A piston rod guided in its own bush drives a plate that runs on two separate shafts, and this small part makes the connection in the pulling direction, at up to 553 N. It passes a 9 mm hole in a 5 mm aluminium web and is clamped by an M5 screw, with about 5 kN, against a steel washer on the rod's end. The rod must be free to shift sideways by a few tenths of a millimetre so that the three guides don't bind, yet have hardly any end play. On the outer side there is a pocket 16 mm across and 8 mm deep, which must also hide the 5 mm screw head; 300 a year are needed.

A flanged sleeve does this. The screw clamps the sleeve, not the web, so the joint is tight while the plate stays free.

The sleeve is 8.4 mm across, which gives 0.3 mm of play all round in the hole. It is 5.1 mm long, 0.1 mm more than the web. That difference is the end float, so sleeve and shoulder are turned in one chucking.

The flange is 15 mm across and keeps 0.5 mm from the pocket's wall, more than the sideways play. It bears on 104 mm² of aluminium, or 5 MPa. At 2.5 mm thick it leaves the screw head 0.4 mm below the surface.

The clamp force puts 5000 N / 25.7 mm² = 195 MPa on the sleeve's chamfered end. That is close to the yield of mild steel, so I use 42CrMo4, blackened.

CAD program (build123d, mm):

```python
"""Rod coupling. A flanged sleeve that clamps the thrust washer to the rod.

It is a little longer than the plate's web and thinner than its hole, so that the rod finds its own line."""

from build123d import *

BREAK = 0.3
PLATE_T = 15
COUPLING_SUNK = 8
COUPLING_D, COUPLING_BORE, FLANGE_D, FLANGE_T, END_FLOAT = 8.4, 5.3, 15, 2.5, 0.1
THRUST_T = 2
COUPLING_L = PLATE_T - THRUST_T - COUPLING_SUNK + END_FLOAT


def half_section(steps):
    """The section to revolve about z, through (diameter, z) corners."""
    with BuildSketch(Plane.XZ) as section:
        with BuildLine():
            Polyline([(d / 2, z) for d, z in steps], close=True)
        make_face()
    return section.sketch


top = COUPLING_L + FLANGE_T
with BuildPart() as coupling:
    revolve(half_section([(COUPLING_BORE, 0), (COUPLING_D - 2 * BREAK, 0), (COUPLING_D, BREAK), (COUPLING_D, COUPLING_L), (FLANGE_D, COUPLING_L),
                          (FLANGE_D, top - BREAK), (FLANGE_D - 2 * BREAK, top), (COUPLING_BORE + 2 * BREAK, top), (COUPLING_BORE, top - BREAK)]), Axis.Z)

result = coupling.part
```
